A toy robot rolls on wheels hidden in its shoes. Two driven wheels share an axle in each shoe, 400,000 a year in all.
- The axle is 2 mm steel, knurled for 5 mm near each end. The wheel must turn with it: a slip clutch limits the axle to 0.07 N m, all of which one wheel takes if a child holds it.
- A soft tyre goes on the wheel: 5 mm wide, 24 mm outside and 19.2 mm inside as moulded. It must be stretched by about 4% to grip, and must not creep off outward when the robot turns on the spot.
- Between the gearbox and the shoe's side there are 7.5 mm along the axle.
- A robot of 686 g stands on the wheels, and a child may press it down.
- Grease from the gearbox can reach the hub.

The hub is pressed on a knurled shaft and so stays stretched for life, with grease about. Acetal bears that; ABS would tend to crack. The bore is 1.95 mm, a press of 0.05 mm on the 2 mm axle, and the knurl carries the 0.07 N m.

The rim is 20 mm across, which stretches the 19.2 mm tyre by 4%. On the outer side a flange of 22 mm, 1 mm thick, stops the tyre when the robot turns and scrubs it sideways. The flange stays over 1 mm off the floor. The inner side has no flange, so that the tyre can be pushed on from there.

With the flange the wheel is 6 mm wide and leaves 1.5 mm of the room. It is dished from the inner side: hub and rim are separate walls of about 1.3 to 1.7 mm, on a web of 2.5 mm. A solid wheel would sink and come out less round. The dish also lets it leave a plain two-part injection mould.

The model, in OpenSCAD:

```openscad
// Drive wheel.

$fn = 96;

GRIP = 0.05;  // press fits, on the diameter
SHAFT = 2;
TYRE_W = 5;
RIM_D = 20;

// Hub, web and rim, from z = 0 to the tyre's width, as a (radius, z) profile.
module dished_wheel(d) {
    polygon([
        [(SHAFT - GRIP) / 2, 0],
        [d / 2, 0],
        [d / 2, TYRE_W],
        [d / 2 - 1.3, TYRE_W],
        [d / 2 - 1.4, 1.5],
        [2.7, 1.5],
        [2.6, TYRE_W],
        [1.3, TYRE_W],
        [(SHAFT - GRIP) / 2, TYRE_W - 0.4]
    ]);
}

// A flange of diameter d around the shaft, from z = -1 to 0, as a (radius, z) profile.
module flange(d) {
    translate([(SHAFT - GRIP) / 2, -1])
        square([(d - SHAFT + GRIP) / 2, 1]);
}

rotate_extrude() {
    dished_wheel(RIM_D);
    flange(RIM_D + 2);  // the tyre's flange
}
```
